A 2 kg carriage rises 2 mm and sinks 4 mm. One piece must carry its two stop screws, its two position switches and the foot of its air cylinder's rod.

Datum: the middle of the carriage's upright stop pin, 8 mm long, with the carriage 2 mm below its upper stop; x runs toward a fixed post.

- Post: a groove 16.16 high, centred at height -26, floor at x = 44.5. M4 screws come through it at -22 and -30.
- Pin: sits in a finger 6 thick that ends at x = 5. The M4 stop screws act on the pin's axis, above and below.
- Switches, M5 x 0.5: at heights +4 and -6, faces 0.6 from the finger's end.
- Rod: an M3 stud at x = -23.5, shouldered at height -41. A nut of 7.5 radius around the rod sinks to -20.

The rod pushes down with 34 N; a 15 g knock puts 300 N on the lower stop. Sixty a year, cleanroom.

Everything lies in one upright plane, so the bracket is a profile milled from 16 mm thick 6061, then drilled from its edges.

A 16 mm high tongue fits the post's groove with 0.08 mm at each flank: it is squared by the groove, yet always seats on its floor. The 300 N knock acts 43 mm from the post. At the root, less the two screw holes, that gives 300 x 43 / 630 = about 20 MPa.

Two jaws take the stop screws above and below the finger. The web joining them is 8 mm thick and stands 1 mm clear of the finger's end; the switches screw through it, so their gap is set by turning them.

A 7 mm shin reaches down to the toe for the rod. The toe's 3.1 mm slot is open at the tip, so the stud slides in from the side. The shin's front lies 1.5 mm outside the sinking nut's radius, and its knee is bevelled by 4.5 mm. Inner corners have 3.2 mm radii for the cutter.

The part in FreeCAD (millimetres):

```python
"""Stop bracket. Reaches from the post to the stop jaws and to the toe on which the piston rod stands.
Z runs down, and X toward the post. The brief's datum, the middle of the stop pin, lies at (97, 0, -15)."""

import math

import FreeCAD as App
import Part
from FreeCAD import Vector

DOWN = Vector(0, 0, 1)
MINUS_X = Vector(-1, 0, 0)
PITCH = {2.5: 0.45, 3: 0.5, 4: 0.7, 5: 0.8, 6: 1}
POST_FRONT = 140
BRACKET_THREAD = 9
BRACKET_SEAT = POST_FRONT + 1.5  # the floor of the groove that squares the stop bracket
CYLINDER_X = 73.5
FINGER_TIP = 102
STOP_X = 97
JAW_TOP = -32
BRACKET_UNDER = 16
ROD_SEAT = 26
TOE_END = 32
BRACKET_HALF = 8
BRACKET_SCREWS = (7, 15)
UPPER_JAW = -25
LOWER_JAW = 3
ROD_SLOT = 3.1
CUTTER_CORNER = 3.2
JAW_TIP = 92
WEB_FRONT = FINGER_TIP + 1
TOE_TIP = 68
SHIN_FRONT = 82.5
SHIN_BACK = 89.5
KNEE = 4.5
BRACKET_ROOT = 19
WEB_BACK = 111
SWITCHES = (-19, -9)


def outline(points, y):
    """A face through corners (x, z) or (x, z, radius)."""
    corners = [Vector(p[0], y, p[1]) for p in points]
    pieces = []  # start, end and arc of each corner
    for i, p in enumerate(points):
        corner = corners[i]
        if len(p) == 2:
            pieces.append((corner, corner, None))
            continue
        back = (corners[i - 1] - corner).normalize()
        ahead = (corners[(i + 1) % len(corners)] - corner).normalize()
        half = back.getAngle(ahead) / 2
        start = corner + back * (p[2] / math.tan(half))
        end = corner + ahead * (p[2] / math.tan(half))
        middle = corner + (back + ahead).normalize() * (p[2] / math.sin(half) - p[2])
        pieces.append((start, end, Part.Arc(start, middle, end).toShape()))
    edges = []
    for i, (start, end, arc) in enumerate(pieces):
        edges.append(Part.LineSegment(pieces[i - 1][1], start).toShape())
        if arc:
            edges.append(arc)
    return Part.Face(Part.Wire(edges))


def slot(x0, x1, wide, z):
    """A face from a straight end at x0 to a round end about x1."""
    r = wide / 2
    a, b = Vector(x1, -r, z), Vector(x1, r, z)
    c, d = Vector(x0, r, z), Vector(x0, -r, z)
    return Part.Face(Part.Wire([
        Part.Arc(a, Vector(x1 + r, 0, z), b).toShape(),
        Part.LineSegment(b, c).toShape(),
        Part.LineSegment(c, d).toShape(),
        Part.LineSegment(d, a).toShape(),
    ]))


def bore(at, along, d, depth):
    return Part.makeCylinder(d / 2, depth, at, along)


def drill(at, along, d, depth):
    point = Part.makeCone(d / 2, 0, 0.3 * d, at + along * depth, along)
    return bore(at, along, d, depth).fuse(point)


def tap(at, along, d, depth):
    """A blind thread, with the tap drill's hole three pitches deeper."""
    return drill(at, along, d - PITCH[d], depth + 3 * PITCH[d]).fuse(bore(at, along, d, depth))


arm = [(WEB_BACK, LOWER_JAW, CUTTER_CORNER), (BRACKET_SEAT, LOWER_JAW), (BRACKET_SEAT, BRACKET_ROOT), (POST_FRONT, BRACKET_ROOT), (WEB_FRONT + 1, BRACKET_UNDER, 20)]
toe = [(SHIN_BACK, BRACKET_UNDER, CUTTER_CORNER), (SHIN_BACK, TOE_END, 2), (TOE_TIP, TOE_END, 1), (TOE_TIP, ROD_SEAT), (SHIN_FRONT, ROD_SEAT, CUTTER_CORNER),
       (SHIN_FRONT, LOWER_JAW + KNEE), (SHIN_FRONT + KNEE, LOWER_JAW)]
jaws = [(WEB_FRONT, LOWER_JAW, CUTTER_CORNER), (WEB_FRONT, UPPER_JAW, CUTTER_CORNER), (JAW_TIP, UPPER_JAW), (JAW_TIP, JAW_TOP), (WEB_BACK, JAW_TOP, 3)]

part = outline(arm + toe + jaws, -BRACKET_HALF).extrude(Vector(0, 2 * BRACKET_HALF, 0))
part = part.cut(bore(Vector(STOP_X, 0, JAW_TOP), DOWN, 4, BRACKET_UNDER - JAW_TOP))
part = part.cut(slot(CYLINDER_X - 8, CYLINDER_X, ROD_SLOT, ROD_SEAT).extrude(DOWN * (TOE_END - ROD_SEAT)))
for z in SWITCHES:
    part = part.cut(bore(Vector(WEB_BACK, 0, z), MINUS_X, 5, WEB_BACK - WEB_FRONT))
for z in BRACKET_SCREWS:
    part = part.cut(tap(Vector(BRACKET_SEAT, 0, z), MINUS_X, 4, BRACKET_THREAD))

result = part.removeSplitter()
Part.show(result)
```
